The camera of a gel imager stands above the cabinet's roof, looking down. This part holds it there while its lens presses into a foam ring.

Datum: the optical axis and the upper face of the roof plate.

- Roof plate: two 5.5 mm holes, 55 mm in front of the axis and 20 mm to each side, reached from below. The plate leaves 9 mm of an M5 x 16 screw above its face.
- Camera: a flat upright face 50 mm in front of the axis, with two 1/4-20 threads on the centre line, nominally 122 and 157 mm up.
- The camera's height must adjust by 3 mm up and down, then lock.
- The cabinet's front spire leaves 33 mm in front of the camera's face at roof level.
- Load: camera and lens, 25 N, acting on the axis. Exposures last minutes, so the picture may not drift.
- Room air at 10 to 40 °C, wiped with ethanol.
- Quantity: 1,000 a year.

Stiffness matters more than strength, since the camera hangs to one side during long exposures. A plain upright bar does it: 64 x 10 mm, 172 mm high, milled from 6061-T6 flat bar and black anodised.

The 25 N acts 55 mm from the bar's middle, a moment of 1,375 N·mm. Even across a slot, where 57.2 mm of width remains, that is 1,375 / (57.2 x 10² / 6) = 1.4 MPa. At 140 mm up the bar leans by 1,375 x 140² / (2 x 69,000 x 5,333) = 0.04 mm, and that lean is steady.

Two upright slots, 6.8 mm wide and 12.8 mm long, let the 1/4-20 screws move 3 mm each way, so the lens can sink into its foam before they are tightened.

The foot has two M5 threads, 11 mm deep for 9 mm of screw. The camera tips the bar about its rear edge, 50 mm from the axis and 5 mm from the screws: 25 x 50 / 5 / 2 = 125 N on each, which is little for an M5.

The part in CadQuery (millimetres):

```python
"""Camera bracket. Stands on z = 0, the roof plate's upper face; the slots let the lens sink into its seal.

The origin is the middle of the bar's foot, 55 mm in front of the optical axis; +y points back to the axis.
"""

import cadquery as cq


def pairs(x, *others):
    """Places on both sides of the middle."""
    return [(side * x, other) for other in others for side in (-1, 1)]


TOP_Z = 771
PLATE = (212, 166, 12)
PLATE_TOP = TOP_Z + PLATE[2]
CAMERA_Z = 880
CAMERA_FOOT = 8
SHELL_Z = CAMERA_Z + CAMERA_FOOT
TRIPOD_Z = (17, 52)
BRACKET, BRACKET_R = (64, 10, 172), 10
BRACKET_SCREW_X = 20
BRACKET_TAP = 11


width, thick, high = BRACKET
body = (
    cq.Workplane("XY")
    .box(width, thick, high, centered=(True, True, False))
    .edges("|Y and >Z")
    .fillet(BRACKET_R)
)
slots = (
    cq.Workplane("XZ")
    .pushPoints([(0, SHELL_Z + z - PLATE_TOP) for z in TRIPOD_Z])
    .slot2D(6 + 6.8, 6.8, 90)
    .extrude(thick, both=True)
)
screws = cq.Workplane("XY").pushPoints(pairs(BRACKET_SCREW_X, 0))

result = (
    body.cut(slots)
    .cut(screws.circle(5 / 2).extrude(BRACKET_TAP))
    .cut(screws.circle(4.2 / 2).extrude(BRACKET_TAP + 3))
)
```
